The control panel's door turns on two hinges, each with a 6 mm pin, 60 long. Half of every pin is held tight in a piece welded to the box, 29.8 long. Design the other half, which is welded to the door and turns on the pin.

The pin's axis lies 6 outside the edge of the 2 mm door, parallel to it. It also lies 6 in front of the box's painted front, over which this half turns. The door weighs about 5 kg, hangs with the hinges upright and opens by 180 degrees, a few times a month. Welding will pull things slightly out of line, and the door must still swing freely. 600 a year, two for each panel.

An axis 6 from the door's edge suits a round barrel of 11 diameter: it leaves a gap of 0.5 at the edge, which the weld bridges as it fills the groove beside it. So the knuckle is S235 bar, parted off on a lathe. Around the pin, 2.4 of wall remains.

A barrel of 12 would touch the door's edge, but also the box's front, 6 from the axis. That would leave no room for paint or weld pull, and it would rub there as the door swings. At 11 it has 0.5 of clearance to the front. The door's edge passes the fixed half at the same 6 from the axis, so that half's designer is asked for a diameter of 11 as well.

The length is 29.8. Together with the fixed half that makes 59.6 on a 60 pin, so the two halves do not bind end to end.

The bore is 6.2, which gives the door 0.2 of freedom on its pin. It is drilled only after the knuckle has been welded on, because weld shrinkage would close and tilt a bore made earlier. Two hinges share one axis, and any misalignment between them would stiffen the door.

The part in OpenSCAD (millimetres):

```openscad
// Door knuckle.

$fn = 96;

HINGE_D = 11;  // clears the box's front, 6 from the axis, by 0.5
HINGE_L = 60;
HINGE_PIN = 6;
PIN_FREE = HINGE_PIN + 0.2;
KNUCKLE_L = HINGE_L / 2 - 0.2;

eps = 0.01;

difference() {
    cylinder(d = HINGE_D, h = KNUCKLE_L);
    translate([0, 0, -eps])
        cylinder(d = PIN_FREE, h = KNUCKLE_L + 2 * eps);
}
```
